In a ratcheting wrench, a sprung plunger returns the handle link to its driving position after each back swing. Please design the plunger.

Datum is its contact with the underside of the head's heel, in the driving position. The plunger sits in a 5 mm blind bore in the link. The bore's mouth is cut at a slant, from 5.5 to 6.6 mm below the datum, and its floor is 27.6 mm below.

On the back swing the heel turns 24 degrees and pushes the plunger down 6 mm, sliding across its top. Under the plunger is a spring of 4.8 mm outside and 3.7 mm inside diameter. It is 33.5 mm long when free, needs 11.6 mm when solid, and gives 9 to 12 N in use.

It works at every stroke, oiled but unsealed. Yearly need: 50,000.

The force is small; guidance is the problem. The head is 4.9 mm in diameter and 7.5 mm long, so at full rise 0.9 mm of it is still in the bore on the low side of the slanted mouth. A head shorter than 6.6 mm would come out there and could catch on the edge.

The spring is slim, about seven times as long as it is wide when free, so it needs guiding. The bore holds it from outside, and a 3.5 mm stem, 10 mm long, runs down inside it. At full stroke the stem's end is still 4.1 mm above the floor, and the spring has 14.1 mm of room, clear of solid.

The top is domed by 1 mm, so the heel can roll and slide on it as it turns.

Two diameters stepping one way make this a cold-headed part in 23MnB4, hardened for the rubbing top and zinc plated.

The part in FreeCAD (millimetres):

```python
"""Link plunger, dome up. z = 0 is the underside of its head, 7.5 mm below the datum at the top of the dome."""

import math

import FreeCAD as App
import Part
from FreeCAD import Vector

PLUNGER_HEAD_D, PLUNGER_HEAD_H, PLUNGER_D, PLUNGER_L = 4.9, 7.5, 3.5, 10  # the head runs in the bore, the stem in the spring


def dome(d, height, rim):
    """A round head on z = 0."""
    rise = height - rim
    radius = ((d / 2) ** 2 + rise**2) / (2 * rise)
    half = math.asin(d / 2 / radius) / 2
    middle = Vector(radius * math.sin(half), 0, height - radius + radius * math.cos(half))
    base, corner = Vector(0, 0, 0), Vector(d / 2, 0, 0)
    shoulder, top = Vector(d / 2, 0, rim), Vector(0, 0, height)
    profile = Part.Wire([
        Part.LineSegment(base, corner).toShape(),
        Part.LineSegment(corner, shoulder).toShape(),
        Part.Arc(shoulder, middle, top).toShape(),
        Part.LineSegment(top, base).toShape(),
    ])
    return Part.Face(profile).revolve(Vector(0, 0, 0), Vector(0, 0, 1), 360)


stem = Part.makeCylinder(PLUNGER_D / 2, PLUNGER_L, Vector(0, 0, -PLUNGER_L))
plunger = dome(PLUNGER_HEAD_D, PLUNGER_HEAD_H, PLUNGER_HEAD_H - 1).fuse(stem).removeSplitter()

result = plunger
Part.show(result)
```
